Quadcopters flown indoors nudge walls and people. This part makes the outer side of a double duct soft to touch.

- The duct wall is two rings, 34.2 mm in outer radius, with centres 69 mm apart. A hollow curve of 50 mm radius joins them on the outside.
- Lugs stand out to 41.3 mm from each ring's centre, at the outer corners. Their tops are 6 mm above the duct's base.
- The inlet lip reaches a radius of 37.7 mm; its edge starts 17.6 mm above the base, and its underside curves out from the wall from about 15.3 mm.
- A screw boss 5 mm wide stands on each ring 45° inboard of its foremost or rearmost point, and must stay free.
- The soft part has to touch a wall before lip or lugs do. It may stand out up to 19 mm from the ring wall.
- Owners replace it by hand.
- 6,000 a year.

One constant section can follow the whole outline, so no mould is needed. I use self-adhesive EVA foam tape, 9 mm thick and 10 mm high, cut to about 245 mm and wrapped with the adhesive inward.

The 10 mm height lies between the lug tops, at 6 mm, and the lip's edge, at 17.6 mm. Resting the strip on the lugs sets its level without a gauge. Its top, at 16 mm, overlaps the start of the lip's curve, which presses about 0.4 mm into the upper inner edge; the soft foam gives way there.

At 9 mm the foam reaches a radius of 43.3 mm: 5.6 mm beyond the lip and 2 mm beyond the lugs. The lugs therefore set the thickness, and they keep the smaller margin.

The strip dips into the waist and ends 38° inboard of the foremost and rearmost points. That leaves about 1.7 mm to each screw boss, while the points that meet a flat wall stay covered.

The part in CadQuery (millimetres):

```python
"""Bumper. The origin is midway between the ring centres, +x outboard; z = 0 is the strip's underside, on the lug tops, 6 mm above the duct's base."""

from math import atan2, cos, degrees, radians, sin, sqrt
import cadquery as cq

MOTOR_Y = 34.5
WALL_R = 34.2
WAIST_R = 50
FOAM_IN_R, FOAM_T, FOAM_H, FOAM_END_AT = WALL_R + 0.1, 9, 10, 232
FOAM_OUT_R = FOAM_IN_R + FOAM_T


def polar(r, angle, x=0, y=0):
    return x + r * cos(radians(angle)), y + r * sin(radians(angle))


WAIST_X = sqrt((WALL_R + WAIST_R) ** 2 - MOTOR_Y ** 2)  # centre of the waist's arc, from the rotors' line
WAIST_ANGLE = degrees(atan2(MOTOR_Y, WAIST_X))  # where the waist leaves the front ring

in_x, in_y = polar(FOAM_IN_R, WAIST_ANGLE, 0, -MOTOR_Y)
out_x, out_y = polar(FOAM_OUT_R, WAIST_ANGLE, 0, -MOTOR_Y)
in_end_x, in_end_y = polar(FOAM_IN_R, FOAM_END_AT, 0, -MOTOR_Y)
out_end_x, out_end_y = polar(FOAM_OUT_R, FOAM_END_AT, 0, -MOTOR_Y)

bumper = (
    cq.Workplane("XY")
    .moveTo(in_end_x, in_end_y)
    .threePointArc((0, -MOTOR_Y - FOAM_IN_R), (in_x, in_y))
    .threePointArc((WAIST_X - WAIST_R + FOAM_IN_R - WALL_R, 0), (in_x, -in_y))
    .threePointArc((0, MOTOR_Y + FOAM_IN_R), (in_end_x, -in_end_y))
    .lineTo(out_end_x, -out_end_y)
    .threePointArc((0, MOTOR_Y + FOAM_OUT_R), (out_x, -out_y))
    .threePointArc((WAIST_X - WAIST_R + FOAM_OUT_R - WALL_R, 0), (out_x, out_y))
    .threePointArc((0, -MOTOR_Y - FOAM_OUT_R), (out_end_x, out_end_y))
    .close()
    .extrude(FOAM_H)
)

result = bumper
```
